- Sets the temperature of a food steamer; turned by wet or gloved fingers.
- Datum: shaft axis, on the front panel's face.
- Shaft: 6 mm with a flat, 4.6 mm across the flat, ending 26 mm out. It turns 270° between stops of its own, and its flat faces the mark on the scale that is set.
- A bought spring sleeve, 0.3 mm thick and 12 mm long, wraps the shaft's end and grips the knob by small barbs.
- Surround: a bowl 41 mm across at its floor and 13 mm high. The floor is 2 mm out; two screw heads reach 5.1 mm out, centred 14 mm from the axis.
- The setting must be readable against a scale round the bowl.
- Warm steam, detergent.
- Pulls off for service. 2,000 yearly.

Wet fingers need something to turn against, so a 13 mm wide bar stands across a round 40 mm skirt and rises to 28 mm. A recessed slot near one end of the bar points at the scale.

The skirt starts 6.5 mm out, 1.4 mm clear of the screw heads, and runs inside the bowl with at least 0.5 mm all round. Only the slim hub goes deeper, to 3 mm.

The knob is moulded in PA6 with 30% glass, which keeps the hub stiff when warm, so the barbs go on holding. Skirt and bar are cored to 2 mm walls, with at least 1.6° of draft. The pointer slot's floor follows the slope of the bar's top, 0.8 mm below it, which leaves at least 1.3 mm over the core. A flat floor, 25.4 mm out, would leave only 0.03 mm at the end nearer the axis, which wouldn't mould soundly.

The D-shaped bore is 6.6 mm, the shaft plus the sleeve. It is straight where the outer half of the sleeve sits and drafted towards the mouth, which also leads the shaft in.

The model, in CadQuery:

```python
"""Control knob."""

import math

import cadquery as cq

dial_d = 40
dial_base = 6.5
dial_h = 17
grip_w = 13
grip_h = 28
shaft_d = 6
shaft_flat = 4.6
shaft_l = 26
spring_t = 0.3
spring_l = 12
wall = 2


def turned(points, radius):
    """An outline of (radius, height) points revolved; radius rounds its corners."""
    outline = cq.Sketch().polygon([*points, points[0]])
    for (x, z), corner in zip(points, radius):
        if corner:
            outline = outline.reset().vertices(cq.selectors.NearestToPointSelector((x, z, 0))).fillet(corner)
    return cq.Workplane("XZ").placeSketch(outline.reset()).revolve(360, (0, 0, 0), (0, 1, 0))


def d_shaft(d, flat, z=0):
    """Section of a shaft with one flat, which lies that far from the axis toward +y."""
    x = math.sqrt((d / 2) ** 2 - flat**2)
    return (
        cq.Workplane("XY", origin=(0, 0, z))
        .moveTo(-x, flat)
        .threePointArc((0, -d / 2), (x, flat))
        .close()
    )


r, base, bore, flat = dial_d / 2, dial_base, shaft_d + 2 * spring_t, shaft_flat - shaft_d / 2 + spring_t


def form(less):
    """Skirt and arched grip, smaller all round by less."""
    slab = (
        cq.Workplane("XY", origin=(0, 0, base))
        .rect(grip_w + 1 - 2 * less, 2 * dial_d)
        .extrude(grip_h, taper=2)
    )
    grip = (
        turned([(0, base), (r - 0.3 - less, base), (r - 1.5 - less, grip_h - 3 - less), (r / 2, grip_h - less), (0, grip_h - less)], [0, 0, 3 - less, 15, 0])
        .intersect(slab)
        .edges()
        .filter(lambda e: abs(e.Center().x) > grip_w / 2 - 1 - less and e.Center().z > base + 1)
        .fillet(1.5 - less / 2)
    )
    skirt = turned([(0, base), (r - less, base), (r - 0.3 - less, dial_h - less), (0, dial_h - less)], [0, 0, 2.2 - 0.8 * less, 0])
    return grip.union(skirt)


# boss, drafted 1 degree with sharp corners along the flat
boss_h = grip_h - 4
draft = boss_h * math.tan(math.radians(1))
boss = cq.Workplane(
    obj=cq.Solid.makeLoft(
        [
            d_shaft(bore + 2.8, flat + 1.4, z=3).val(),
            d_shaft(bore + 2.8 + 2 * draft, flat + 1.4 + draft, z=3 + boss_h).val(),
        ]
    )
)
# straight seat of the spring sleeve
seat = d_shaft(bore, flat).extrude(shaft_l)
# the drafted mouth runs out half-way up the sleeve
mouth = d_shaft(bore + 0.72, flat + 0.36).extrude(shaft_l - spring_l / 2, taper=1)
# pointer, its floor 0.8 below the sloping top of the grip
pointer = (
    cq.Workplane("XY", origin=(0, r - 7, grip_h - 2.6))
    .slot2D(4, 1.6, 90)
    .extrude(3, taper=-3)
    .cut(form(0).translate((0, 0, -0.8)))
)

knob = form(0).cut(form(wall)).union(boss).cut(seat).cut(mouth).cut(pointer)

result = knob
```
